- Softens the push of an exoskeleton's knee bracket on the wearer's shin.
- Peak push 400 N, while rising from a chair, through a stiff shell 84 mm high that covers about 70 cm² as seen from the front.
- Between shell and cushion lies a cloth pad, 5 mm thick and 104 mm high, to which the cushion is fixed.
- That pad's inner face has a 15 mm flat in front. It then curves back at 34 mm radius through 55° toward the other leg, and at 36 mm radius through 90° toward the drive. The shell reaches round 48° and 58° of these curves.
- The wearer cannot feel pressure sores forming.
- Sweat, daily use.
- For 100 devices with two legs, 200 a year.

400 N over 70 cm² is 57 kPa, a lot for skin without feeling, so this place gets thick padding. I use 10 mm of cloth-faced foam, with the cloth against the leg.

It is 94 mm high, 5 mm more than the shell at top and bottom. The shin then meets foam before it could reach the shell's edge. The cloth pad behind it still leaves a 5 mm border all along for its own seam.

The cushion follows the pad's curves as far as the shell does, with the 15 mm flat in front and wings of 48° and 58°, and 2 mm straight at each end. It wraps the shin and so keeps it from sliding sideways. At 10 mm thick its inner radii come down to 24 and 26 mm. Foam bent that sharply from flat would spring open and peel off, so after cutting it is set to the curve over a form, and then glued to the pad.

The model, in build123d:

```python
"""Knee cushion. x runs from the drive's inner face, away from the other leg, y backward, z along the leg from the cushion's middle.
The flat of the pad's inner face lies at y = -60.25, from x = -82 to -67."""

from collections import namedtuple
from math import atan2, cos, pi, radians, sin, tan
from build123d import *

WEB_T = 1.5
CUFF_R, BUCKLE_FLAT, PLUG_FLAT = 40, 30, 40  # the cuff's curve beside its buckle, and its flats under socket and plug
GATE_X = -75
KNEE_FRONT, KNEE_PAD_T, KNEE_BUCKLE_TURN = -66, 5, 55
SHELL_H = 84
SHELL_WRAP = (48, 58)
CUSHION_T = 10
Stretch = namedtuple("Stretch", "start heading length curve")


def stretches(line):
    """The straights and arcs of a line."""
    points = [Vector(p[0], p[1]) for p in line]
    headings = [atan2((b - a).Y, (b - a).X) for a, b in zip(points, points[1:])]
    found, here = [], points[0]
    for k in range(1, len(line) - 1):
        turn, r = (headings[k] - headings[k - 1] + pi) % (2 * pi) - pi, line[k][2]
        straight = Stretch(here, headings[k - 1], (points[k] - here).length - r * tan(abs(turn) / 2), 0)
        arc = Stretch(spot(straight, 1), headings[k - 1], r * abs(turn), turn / abs(turn) / r)
        found += [straight, arc]
        here = spot(arc, 1)
    return found + [Stretch(here, headings[-1], (points[-1] - here).length, 0)]


def spot(stretch, share, offset=0):
    start, heading, length, curve = stretch
    now = heading + curve * length * share
    run = Vector(sin(now) - sin(heading), cos(heading) - cos(now)) / curve if curve else Vector(cos(now), sin(now)) * length * share
    return start + run + Vector(sin(now), -cos(now)) * offset


def strip_section(line, offsets):
    parts = stretches(line)
    edges = [Edge.make_three_point_arc(*(spot(s, f, o) for f in (0, 0.5, 1))) if s.curve else Edge.make_line(spot(s, 0, o), spot(s, 1, o)) for o in offsets for s in parts]
    edges += [Edge.make_line(*(spot(s, f, o) for o in offsets)) for s, f in ((parts[0], 0), (parts[-1], 1))]
    return Face(Wire.combine(edges)[0])


def cuff_line(buckle, between, first_r=CUFF_R):
    """Round the leg and back, open under the buckle, with a flat and a curve on both sides of it."""
    (x, y), turn = buckle
    ends = []
    for way, aim, flat, r in ((1, between[0], BUCKLE_FLAT, first_r), (-1, between[-1], PLUG_FLAT, CUFF_R)):
        heading, reach = Vector(cos(radians(turn)), -sin(radians(turn))) * way, flat
        for _ in range(60):
            corner = Vector(x, y) + heading * reach
            reach = flat + r * tan(radians(heading.get_angle(Vector(aim[0], aim[1]) - corner)) / 2)
        ends.append([(x + heading.X, y + heading.Y), (corner.X, corner.Y, r)])
    return ends[0] + between + ends[1][::-1]


KNEE_BUCKLE = ((GATE_X - 7 - CUFF_R * sin(radians(KNEE_BUCKLE_TURN)) - BUCKLE_FLAT * cos(radians(KNEE_BUCKLE_TURN)),
                KNEE_FRONT + CUFF_R * (1 - cos(radians(KNEE_BUCKLE_TURN))) + BUCKLE_FLAT * sin(radians(KNEE_BUCKLE_TURN))), KNEE_BUCKLE_TURN)
KNEE_CUFF = cuff_line(KNEE_BUCKLE, [(-25, KNEE_FRONT, 42), (-25, 86, 60), (-158, 86, 46)])
KNEE_PAD = (-WEB_T / 2 - KNEE_PAD_T, -WEB_T / 2)
CUSHION = (KNEE_PAD[0] - CUSHION_T, KNEE_PAD[0])


def curving_off(x, y, way, r, angle, tail, rise=-1):
    """Corner and end of a line that leaves (x, y) along way and curves by angle."""
    corner = x + way * r * tan(radians(angle / 2))
    run = r * tan(radians(angle / 2)) + tail
    return [(corner, y, r), (corner + way * run * cos(radians(angle)), y + rise * run * sin(radians(angle)))]


SHELL_LINE = curving_off(GATE_X - 7, KNEE_FRONT, -1, CUFF_R, SHELL_WRAP[0], 2, 1)[::-1] + curving_off(KNEE_CUFF[2][0] - KNEE_CUFF[2][2], KNEE_FRONT, 1, KNEE_CUFF[2][2], SHELL_WRAP[1], 2, 1)
line = SHELL_LINE
width = SHELL_H + 10
offsets = CUSHION

with BuildPart() as strap:
    extrude(strip_section(line, offsets), amount=width / 2, both=True)

result = strap.part
```
